A rope drum is driven at one end and runs in a bearing at the other. The stub shaft at the bearing end is yours; count positions outward from the outer face of the drum's hub.

The hub has a 130 mm bore, 200 mm deep, for a shrink fit. The bearing is 120 × 180 × 46 mm with its inner ring from 147 to 193 mm, and it must hold the drum in both directions. A lip seal for a 120 mm shaft runs just outside it. From 230 to 330 mm sits a keyed sprocket with a 60 mm bore, passing at most 450 N·m at a radius of 178 mm. At 385 mm a switch's shaft butts against the end and screws in with an M12 thread 18 mm long.

The bearing carries 37 kN, with the shaft turning under it. We build 60 a year.

The drum's torque enters at its other end, so the stub mostly bends. From the bearing's middle to the hub is 170 mm: 37 kN × 0.17 m = 6.3 kN·m, or 29 MPa at 130 mm diameter. The sprocket's 450 N·m is small enough for the shrink fit to pass without a key in the hub.

It is turned from 42CrMo4 and ground on its seats. From the hub outward the diameters are 130.09 mm for the shrink fit, a 144 mm collar, 120.02 mm for bearing and seal, and 60 mm for the sprocket. The collar stops the bearing on the inside. Outside it a groove 4.15 mm wide and 116 mm in diameter takes a circlip, so the bearing locates the drum both ways.

The outer end has an 18 mm keyway and an M12 thread in its centre. The stub is 585 mm long.

CAD program (build123d, mm):

```python
"""Drum stub. z runs outward from the middle of the drum; the outer face of the hub lies on z = 905."""

import math
from collections import namedtuple
from build123d import *

Thread = namedtuple("Thread", "pitch hole flats head")
M = {3: Thread(0.5, 3.2, 5.5, 2), 8: Thread(1.25, 9, 13, 5.3), 10: Thread(1.5, 11, 16, 6.4), 12: Thread(1.75, 14, 18, 7.5), 14: Thread(2, 14.2, 21, 8.8),
     16: Thread(2, 18, 24, 10), 20: Thread(2.5, 22, 30, 12.5), 24: Thread(3, 26, 36, 15)}  # ISO 4017
Key = namedtuple("Key", "name w h in_shaft in_hub length")
KEY = {60: Key("Key 18", 18, 11, 7, 4.4, 80), 70: Key("Key 20", 20, 12, 7.5, 4.9, 140), 80: Key("Key 22", 22, 14, 9, 5.4, 90),
       110: Key("Key 28", 28, 16, 10, 6.4, 180), 130: Key("Key 32", 32, 18, 11, 7.4, 155)}  # DIN 6885 A, by shaft
Cartridge = namedtuple("Cartridge", "name bore od width race spigot deep flange flange_t pcd bolt nose high seal seal_w seat collar spacer")
LARGE = Cartridge("Large", 120, 180, 46, 148, 210, 30, 290, 29, 252, 16, 204, 45, 150, 12, 130, 144, 32)  # bearing 23024
SMALL = Cartridge("Small", 70, 125, 38, 96, 150, 22, 220, 18, 186, 12, 146, 42, 90, 10, 80, 92, 20)  # bearing BS2-2214
BEARING_SET_BACK, END_FLOAT = 2, 0.6
PRESS, HUB_PRESS = 0.09, 0.06  # shrink fits of wheels, drum stubs and barrel couplings, and of the slimmer hubs
RING_FIT = 0.02  # bearing seats, m5 and N7
LARGE_JOURNAL, SMALL_JOURNAL = (size.bore + RING_FIT for size in (LARGE, SMALL))
PIN_PLAY = 0.2
LEAD_IN = 1
WHEEL_HUB = 200
BEAM_FACE = 160
TORQUE_PIN_D = 40
TORQUE_SHANK_D = 80
TORQUE_PIN_TAIL = 10
DRIVE_FACE = 225
TROLLEY_WHEEL_HUB = 140
SILL_FACE = 110
TROLLEY_AXLE_END = 270
HUB_BORE, HUB_SEAT = 60, 115  # of flanges, brake disc, sprockets and slip rings
FLANGE_HUB = 120
CARDAN_D = 180
Stage = namedtuple("Stage", "pinion wheel start width")  # pitch diameters, and the place along the shafts
FAST, SLOW, LAY_D = Stage(92, 512, -140, 100), Stage(126, 900, -30, 160), 100
CASE_FACE = 185
MESH_GAP = 0.1
DRUM_END = 905
DRUM_HUB_D = 220
DRUM_HUB_L = 200
STUB_END = 1290
CIRCLIP_GROOVE_D = 116
CIRCLIP_GROOVE_W = 4.15
COUPLING_BORE = 110
PEDESTAL_FACE = 1080
RETAINER_T = 20
SPROCKET_FROM = 1135
REEL_FACE = 420
REEL_WEB_AT = 150
REEL_Y = REEL_FACE - PEDESTAL_FACE
REEL_STUB_D = 88
HINGE_PIN, CYLINDER_PIN = 80, 60
TINE_W = 200
STRAP_W = 224
BOSS_D = 140
BUSH_OD = 100
BUSH_FLANGE = 8
LUG_T, LUG_GAP = 25, 242
EYE_T = 30
CROSSBEAM_T = 60
EYE_GAP = CROSSBEAM_T + 1
CYLINDER_EYE_W = 164
EYE_BUSH_OD = 75
PIN_HEAD = 20
PIVOT_SEAL_OD = {HINGE_PIN: 90, CYLINDER_PIN: 68}
PIVOT_SEAL_W = 4
Turned = namedtuple("Turned", "start outside inside keyways", defaults=((), ()))


def shoulder(size, face):
    return face - size.deep + BEARING_SET_BACK


def axle(size, face, hub, drive=None):
    inner = shoulder(size, face)
    outer = inner + size.width + 2
    journal = LARGE_JOURNAL if size is LARGE else SMALL_JOURNAL
    steps = [(journal, -inner), (size.seat + PRESS, hub / 2), (size.collar, inner), (journal, outer)]
    if not drive:
        return Turned(-outer, steps, (), [(size.seat, 0)])
    d, start, end = drive
    return Turned(-end, [(d, -start), *steps], (), [(size.seat, 0), (d, -(start + end) / 2)])


def cartridge(s):
    seat = BEARING_SET_BACK - s.deep + s.width + END_FLOAT
    return Turned(-s.deep, [(s.spigot - 0.1, 0), (s.flange, s.flange_t), (s.nose, s.high)],
                  [(s.od - RING_FIT, seat), (s.od - 12, s.high - s.seal_w - 4), (s.seal, s.high)])


def pin(d, grip):
    return Turned(-grip / 2 - PIN_HEAD, [(d + 14, -grip / 2), (d - PIN_PLAY, grip / 2 + 24)])


def sealed_bush(d, od, width):
    seat = width / 2 - PIVOT_SEAL_W - LEAD_IN
    return Turned(-width / 2, [(od + PRESS, width / 2)], [(PIVOT_SEAL_OD[d], -seat), (d, seat), (PIVOT_SEAL_OD[d], width / 2)])


def pitch_wheel(shaft, stage, d):
    """A gear of the reducer, drawn without its teeth"""
    return [(shaft, stage.start), (d - MESH_GAP, stage.start + stage.width)]


OUTPUT_SHOULDER, INPUT_SHOULDER, INPUT_TAIL = 245, 230, shoulder(SMALL, CASE_FACE) + SMALL.width + 2
PIN_GRIP = {"hinge": LUG_GAP + 2 * LUG_T, "cylinder": TINE_W, "swing": EYE_GAP + 2 * EYE_T}
TURNED = {
    "bridge_idler_axle": axle(LARGE, BEAM_FACE, WHEEL_HUB),
    "bridge_drive_axle": axle(LARGE, BEAM_FACE, WHEEL_HUB, (70, DRIVE_FACE, 450)),
    "trolley_idler_axle": axle(SMALL, SILL_FACE, TROLLEY_WHEEL_HUB),
    "trolley_drive_axle": axle(SMALL, SILL_FACE, TROLLEY_WHEEL_HUB, (HUB_BORE, TROLLEY_AXLE_END - HUB_SEAT, TROLLEY_AXLE_END)),
    "large_cartridge": cartridge(LARGE),
    "small_cartridge": cartridge(SMALL),
    "large_wheel_cartridge": cartridge(LARGE),
    "small_wheel_cartridge": cartridge(SMALL),
    "bearing_retainer": Turned(-RETAINER_T, [(LARGE.flange, 0), (LARGE.od - 0.2, BEARING_SET_BACK)], [(LARGE.od - 16, BEARING_SET_BACK)]),
    "large_spacer": Turned(0, [(LARGE.collar, LARGE.spacer)], [(LARGE.seat + 0.3, LARGE.spacer)]),
    "small_spacer": Turned(0, [(SMALL.collar, SMALL.spacer)], [(SMALL.seat + 0.3, SMALL.spacer)]),
    "torque_pin": Turned(-BEAM_FACE - TORQUE_PIN_TAIL, [(TORQUE_SHANK_D, DRIVE_FACE + 80), (TORQUE_PIN_D - 0.1, DRIVE_FACE + 160)]),
    "companion_flange": Turned(0, [(100, FLANGE_HUB - 20), (CARDAN_D, FLANGE_HUB)], [(HUB_BORE - HUB_PRESS, FLANGE_HUB)]),
    "input_shaft": Turned(-INPUT_TAIL, [*pitch_wheel(SMALL.bore, FAST, FAST.pinion), (SMALL.bore, INPUT_SHOULDER), (HUB_BORE, 340)], (), [(HUB_BORE, 285)]),
    "lay_shaft": Turned(-CASE_FACE, [*pitch_wheel(LAY_D, FAST, FAST.wheel), *pitch_wheel(LAY_D, SLOW, SLOW.pinion), (LAY_D, CASE_FACE)]),
    "output_shaft": Turned(-CASE_FACE, [*pitch_wheel(LARGE.bore, SLOW, SLOW.wheel), (LARGE.bore, OUTPUT_SHOULDER), (COUPLING_BORE, 435)], (), [(COUPLING_BORE, 340)]),
    "drum_hub": Turned(0, [(DRUM_HUB_D, DRUM_HUB_L)], [(LARGE.seat, DRUM_HUB_L)]),
    "drum_stub": Turned(DRUM_END - DRUM_HUB_L, [(LARGE.seat + PRESS, DRUM_END), (LARGE.collar, shoulder(LARGE, PEDESTAL_FACE)),
                                                (LARGE_JOURNAL, SPROCKET_FROM), (HUB_BORE, STUB_END)], (), [(HUB_BORE, SPROCKET_FROM + 55)]),
    "reel_stub": Turned(REEL_WEB_AT - 15, [(REEL_STUB_D, shoulder(SMALL, REEL_FACE)), (SMALL_JOURNAL, SPROCKET_FROM + REEL_Y), (HUB_BORE, 585)], [(34, 585)],
                        [(HUB_BORE, SPROCKET_FROM + REEL_Y + 55)]),
    "hinge_boss": Turned(-STRAP_W / 2, [(BOSS_D, STRAP_W / 2)], [(BUSH_OD, STRAP_W / 2)]),
    "hinge_bush": Turned(-80, [(BUSH_OD + PRESS, 0), (130, BUSH_FLANGE)],
                         [(HINGE_PIN, BUSH_FLANGE - PIVOT_SEAL_W - LEAD_IN), (PIVOT_SEAL_OD[HINGE_PIN], BUSH_FLANGE)]),
    "eye_bush": sealed_bush(CYLINDER_PIN, EYE_BUSH_OD, CYLINDER_EYE_W),
    "swing_bush": sealed_bush(HINGE_PIN, BUSH_OD, CROSSBEAM_T),
    "hinge_pin": pin(HINGE_PIN, PIN_GRIP["hinge"]),
    "cylinder_pin": pin(CYLINDER_PIN, PIN_GRIP["cylinder"]),
    "swing_pin": pin(HINGE_PIN, PIN_GRIP["swing"]),
}


def tan(a):
    return math.tan(math.radians(a))


def outline(*corners):
    Polygon(*corners, align=None)


def area(x0, x1, y0, y1, r=0, mode=Mode.ADD):
    with Locations(((x0 + x1) / 2, (y0 + y1) / 2)):
        RectangleRounded(x1 - x0, y1 - y0, r, mode=mode) if r else Rectangle(x1 - x0, y1 - y0, mode=mode)


def tapped(d, depth, *mouths):
    """Blind tapped holes; the z of each mouth points out of the metal."""
    core, drilled, top = (d - M[d].pitch) / 2, depth + 3 * M[d].pitch, (Align.CENTER, Align.CENTER, Align.MAX)
    with Locations(*mouths):
        Cylinder(d / 2, depth, align=top, mode=Mode.SUBTRACT)
        Cylinder(core, drilled, align=top, mode=Mode.SUBTRACT)
        with Locations((0, 0, -drilled)):
            Cone(0, core, core / tan(59), align=top, mode=Mode.SUBTRACT)


def shaft_keyway(d, middle, turn=0):
    with BuildSketch(Plane.YZ.rotated((0, 0, turn)).offset(d / 2 - KEY[d].in_shaft)) as slot:
        with Locations((0, middle)):
            SlotOverall(KEY[d].length + 0.4, KEY[d].w, rotation=90)
    extrude(slot.sketch, KEY[d].h, mode=Mode.SUBTRACT)


def stairs(start, steps, inward):
    """Radius and z along stepped diameters, with a lead-in on each edge that stands out."""
    corners, c = [], LEAD_IN * inward
    for k, (d, end) in enumerate(steps):
        proud = [not 0 <= i < len(steps) or (d - steps[i][0]) * inward > 0 for i in (k - 1, k + 1)]
        corners += [(d / 2 - c, start), (d / 2, start + LEAD_IN)] if proud[0] else [(d / 2, start)]
        corners += [(d / 2, end - LEAD_IN), (d / 2 - c, end)] if proud[1] else [(d / 2, end)]
        start = end
    return corners


def half_section(*corners):
    with BuildSketch(Plane.XZ) as half:
        outline(*corners)
    return half.sketch


def turned_section(shape):
    inside = stairs(shape.start, shape.inside, -1) if shape.inside else [(0, shape.start), (0, shape.outside[-1][1])]
    return half_section(*stairs(shape.start, shape.outside, 1), *inside[::-1])


def turned(name, centre_taps=(), key_turns=(0,)):
    """A turned piece with its keyways, and tapped centres given as (thread, end) with end -1 or 1."""
    shape = TURNED[name]
    with BuildPart() as piece:
        revolve(turned_section(shape))
        for d, middle in shape.keyways:
            for turn in key_turns:
                shaft_keyway(d, middle, turn)
        for d, end in centre_taps:
            tapped(d, 2 * d, Location((0, 0, shape.outside[-1][1])) if end > 0 else Location((0, 0, shape.start), (180, 0, 0)))
    return piece.part


TROLLEY_RIM_W = 120
TROLLEY_FLANGE_D = 290
TURNED["trolley_wheel"] = Turned(-TROLLEY_WHEEL_HUB / 2, [(140, -TROLLEY_RIM_W / 2), (TROLLEY_FLANGE_D, TROLLEY_RIM_W / 2), (140, TROLLEY_WHEEL_HUB / 2)],
                                 [(SMALL.seat, TROLLEY_WHEEL_HUB / 2)])
CIRCLIP_AT = shoulder(LARGE, PEDESTAL_FACE) + LARGE.width

with BuildPart() as piece:
    add(turned("drum_stub", [(12, 1)]))
    with BuildSketch(Plane.XZ):
        area(CIRCLIP_GROOVE_D / 2, LARGE.bore, CIRCLIP_AT, CIRCLIP_AT + CIRCLIP_GROOVE_W)
    revolve(mode=Mode.SUBTRACT)

result = piece.part
```
